With this cover off, a technician reaches the circuit board, plugs and joint screws in a small robot arm's forearm; closed, it keeps pupils' fingers out and stiffens a limb that the elbow can load with 2.9 N m. The forearm's shell ends in a rim about 47 mm wide at the elbow's axis and 39 mm at the wrist's, 96 mm further on; taking the rim's plane as zero and the shell's side as up, the rim climbs to 15.5 mm beyond the elbow's axis and to 11.5 mm beyond the wrist's. Bosses in the shell, with pilots for 2 mm tapping screws, end 15.5 mm up, 20 mm beyond the elbow's axis, and 5 mm up, 12.9 mm beyond the wrist's, while a servo 12.1 mm wide hangs to 10.5 mm below zero at the wrist. Inside each long side of the rim, three ribs of the shell reach 2.5 mm below zero, 26, 46 and 66 mm from the elbow's axis toward the wrist's, to centre the cover; 3,000 a year, for indoor use.

The cover is a half tube with a bend at each end, and nothing on it is undercut, so a straight-pull mould forms it in PC-ABS with 2 mm walls. It follows the shell's rim with 0.1 mm of seam. At both ends it climbs as a tongue, which closes the bend and leaves the barrels whole on the shell.

The screws sit deep, to meet the shell's bosses. Each has a tower 7 mm across with a well open to the outside and a 2 mm floor under the head. The well is 4.6 mm wide at the wrist. At the elbow it is 4.2 mm, which keeps a wall and still passes a 3.8 mm screw head. At the wrist a rib ties the tower to the cover's end wall; at the elbow the tower itself runs into that wall.

Between the towers the inside stays smooth, which leaves the room to the servo, the board's plugs and the leads, and lets the shell's six ribs centre the cover with about 0.2 mm to spare a side.

CAD program (build123d, mm):

```python
"""Forearm cover."""

import math
from functools import cache
from typing import NamedTuple
from build123d import *

FORE_LENGTH = 96
UPPER_OFFSET = 71  # from the plane of column and forearm to that of the upper arm
JOINT_GAP = 0.4
WALL = 2
RIB = 1.2
DRAFT = 0.7
SEAM = 0.1  # between a shell and its cover
CLEARANCE = 2.4
WELL = 4.6
TOWER = 7  # round a screw well


class Joint(NamedTuple):
    """The parts of one size of joint; depths are below the mouth of the barrel that holds the servo."""

    size: str
    bore: float  # bearing
    outside: float
    width: float
    deck: float  # depth of the face that the servo's case bears on
    horn: float  # depth of the horn's face
    horn_d: float
    horn_circle: float
    horn_screw: float  # and the horn's thickness
    shoulder: float  # of those screws: it fits a reamed hole, and carries the torque
    head: float  # of those screws
    drum: float  # diameter of the hub behind the bearing, which the lead winds on
    floor: float  # thickness of the hub at the horn
    boss: float  # round the servo's output; it centres the servo in the deck
    window: tuple  # in hub and deck, for the lead and its plug: length, width
    window_r: tuple  # how far off the axis it lies in the hub and in the deck
    ribs: int  # on the deck, which carry the lead's coil


SMALL = Joint("Small", 25, 32, 4, 16.5, 11, 11.8, 8, 2, 3, 5, 16.4, 2.1, 12, (9, 4.8), (7.9, 12), 6)  # bearing 6705


class Link(NamedTuple):
    """A bent tube. It runs along -x from the origin, where its servo's axis (z) crosses it."""

    sections: tuple  # (inner point, outer point, half width), at each open end and each mitre
    blends: tuple  # at each mitre: (inside, outside before it, outside after it)
    tongues: tuple  # (x of a barrel, its outward direction, height to which the cover reaches there)
    mouth: float  # height of the servo's barrel


def mitre(x, way, tube, barrel, sides=0.45):
    """The section where the tube turns into a barrel, which swells toward it from its mouth: by SWELL in its plane, and by sides across."""
    return ((x - way * (barrel + SWELL), tube), (x + way * (barrel + SWELL), -tube), max((tube + barrel) / 2, barrel + sides))


def mouth(x, way, z, radius):
    """The section of a barrel's end."""
    return ((x - way * radius, z), (x + way * radius, z), radius)


ELBOW_R = 23
UPPER_MOUTH = 39.8
FORE_R, FORE_TIP_R, FORE_MOUTH = 22, 20, 31
FORE_ROOT = UPPER_OFFSET - UPPER_MOUTH - JOINT_GAP
WRIST_R = 18.8
SWELL = 0.75  # of a barrel from its mouth to the mitre, for draft
LARGE_TONGUE, SMALL_TONGUE = 15.5, 11.5
FORE_LINK = Link(
    (mouth(-FORE_LENGTH, -1, FORE_ROOT, ELBOW_R), mitre(-FORE_LENGTH, -1, FORE_R, ELBOW_R, 0.6),
     mitre(0, 1, FORE_TIP_R, WRIST_R), mouth(0, 1, FORE_MOUTH, WRIST_R)),
    ((5.5, 36, 32), (5.5, 27, 30)), ((-FORE_LENGTH, -1, LARGE_TONGUE), (0, 1, SMALL_TONGUE)), FORE_MOUTH)
COVER_SCREW_SMALL = 12.9
ROOT_SCREW = 20
ROOT_WELL = 4.2  # to keep a wall
BOSS_LENGTH = 9.5  # below a deck
ROOT_BOSS = LARGE_TONGUE  # height at which cover and shell meet round the screw at a link's root


def slope(length, degrees=DRAFT):
    return abs(length) * math.tan(math.radians(degrees))


def post(x, y, start, end, d, draft=DRAFT):
    """A round boss, pin or hole along z: d across at start, widening toward end."""
    place = Plane((x, y, start), (1, 0, 0), (0, 0, end - start))
    if not draft:
        return Solid.make_cylinder(d / 2, abs(end - start), place)
    return Solid.make_cone(d / 2, d / 2 + slope(end - start, draft), abs(end - start), place)


def block(xs, ys, start, end, draft=DRAFT, corner=0):
    """A rib, pad or pocket along z: xs by ys at start, widening toward end."""
    grow = slope(end - start, draft)
    outlines = []
    for z, more in ((start, 0), (end, grow)):
        x0, x1, y0, y1 = min(xs) - more, max(xs) + more, min(ys) - more, max(ys) + more
        outline = Wire.make_polygon([(x0, y0, z), (x1, y0, z), (x1, y1, z), (x0, y1, z)])
        outlines.append(outline.fillet_2d(corner + more, outline.vertices()) if corner else outline)
    return Solid.make_loft(outlines, ruled=True) if draft else Solid.extrude(Face(outlines[0]), (0, 0, end - start))


def about(centre, size):
    return (centre - size / 2, centre + size / 2)


@cache
def skin(link, wall=0.0):
    """A link's outer body, or with wall the room in it: straight tubes, and a parabolic blend over each mitre."""
    rows = []
    for (xi, zi), (xo, zo), half in link.sections:
        dx, dz = (math.copysign(wall, b - a) if a != b else 0 for a, b in ((xi, xo), (zi, zo)))
        sunk = wall if zi == zo else 0  # a barrel's end is closed
        past = 1 if xi == xo and wall else 0  # the tube's end is open
        rows.append((Vector(xi + dx - past, 0, zi + dz - sunk), Vector(xo - dx - past, 0, zo - dz - sunk), half - wall))

    def toward(corner, other, inner, outer):
        i, o = (inner + wall) / (other[0] - corner[0]).length, (outer - wall) / (other[1] - corner[1]).length
        return corner[0] + (other[0] - corner[0]) * i, corner[1] + (other[1] - corner[1]) * o, corner[2] + (other[2] - corner[2]) * (i + o) / 2

    spans, last = [], rows[0]
    for before, corner, after, (inner, outer_in, outer_out) in zip(rows, rows[1:], rows[2:], link.blends):
        start, end = toward(corner, before, inner, outer_in), toward(corner, after, inner, outer_out)
        spans += [[last, start], [start, corner, end]]
        last = end
    spans.append([last, rows[-1]])

    round_half = [1, 1 / 3, 1 / 3, 1]  # the weights that make four poles a true half ellipse

    def poles(row, side):
        bulge = Vector(0, 2 * side * row[2], 0)
        return [row[0], row[0] + bulge, row[1] + bulge, row[1]]

    sides = [Face.make_bezier_surface([poles(row, side) for row in span], [round_half] * len(span)) for span in spans for side in (1, -1)]
    ends = [Face(Wire([Edge.make_bezier(*poles(row, side), weights=round_half) for side in (1, -1)])) for row in (rows[0], rows[-1])]
    return Solid(Shell(sides + ends))


def cover_side(link, lift=0.0, reach=200):
    """All that lies on the cover's side of the seam, which follows the link's widest line."""
    edges, level = [], []
    for x, way, height in link.tongues:
        foot, top, far = (x - way * (height + 5), 0, lift), (x, 0, height + lift), (x + way * reach / 2, 0, height + lift)
        edges += [Edge.make_bezier(foot, (x - way * 3, 0, lift), top), Edge.make_line(top, far)]
        level.append((foot, far))
    if len(level) < 2:
        level.insert(0, ((-reach, 0, lift),) * 2)
    if len(level) < 2:
        level.append(((reach, 0, lift),) * 2)
    (foot_a, far_a), (foot_b, far_b) = level
    corners = [far_a, (far_a[0], 0, -reach), (far_b[0], 0, -reach), far_b]
    edges += [Edge.make_line(foot_a, foot_b), *(Edge.make_line(a, b) for a, b in zip(corners, corners[1:]))]
    return Solid.extrude(Face(Wire(edges)).moved(Pos(0, -reach / 2, 0)), (0, reach, 0))


def inside_of(body, features):
    return [solid for feature in features for solid in (feature & body).solids()]


def inside(link, features):
    """Bosses and ribs, trimmed where they run into the link's wall."""
    return inside_of(skin(link, WALL / 2), features)


def well(x, y, floor, way, d=WELL, hole=CLEARANCE, depth=50):
    """A screw's well, open toward way (1 or -1 along z), and the hole through its floor."""
    return [post(x, y, floor, floor + way * depth, d), post(x, y, floor + way, floor - way * (WALL + 0.3), hole, 0)]


def cover_tower(x, way, top):
    """The tower round a cover's screw well, tied to the wall."""
    return [post(x, 0, top, -30, TOWER), block((x, x + way * 9), about(0, 2 * RIB), top - 0.5, -30)]


def root_place(link):
    """Where the hub stands on the first barrel of a link that has two."""
    (inner, z), (outer, _), _ = link.sections[0]
    return Pos((inner + outer) / 2, 0, z + JOINT_GAP)


def long_cover(link, joint, screw_x):
    """The outer half of a link with two barrels, with a screw well in each bend."""
    top, root_x = link.mouth - joint.deck - BOSS_LENGTH, root_place(link).position.X - ROOT_SCREW
    with BuildPart() as cover:
        add(skin(link))
        add(skin(link, WALL), mode=Mode.SUBTRACT)
        add(cover_side(link, -SEAM), mode=Mode.INTERSECT)
        add(inside(link, cover_tower(screw_x, 1, top) + cover_tower(root_x, -1, ROOT_BOSS)))
        add(well(screw_x, 0, top - WALL, -1) + well(root_x, 0, ROOT_BOSS - WALL, -1, ROOT_WELL), mode=Mode.SUBTRACT)
    return cover.part


@cache
def make_forearm_cover():
    return long_cover(FORE_LINK, SMALL, COVER_SCREW_SMALL)


result = make_forearm_cover()
```
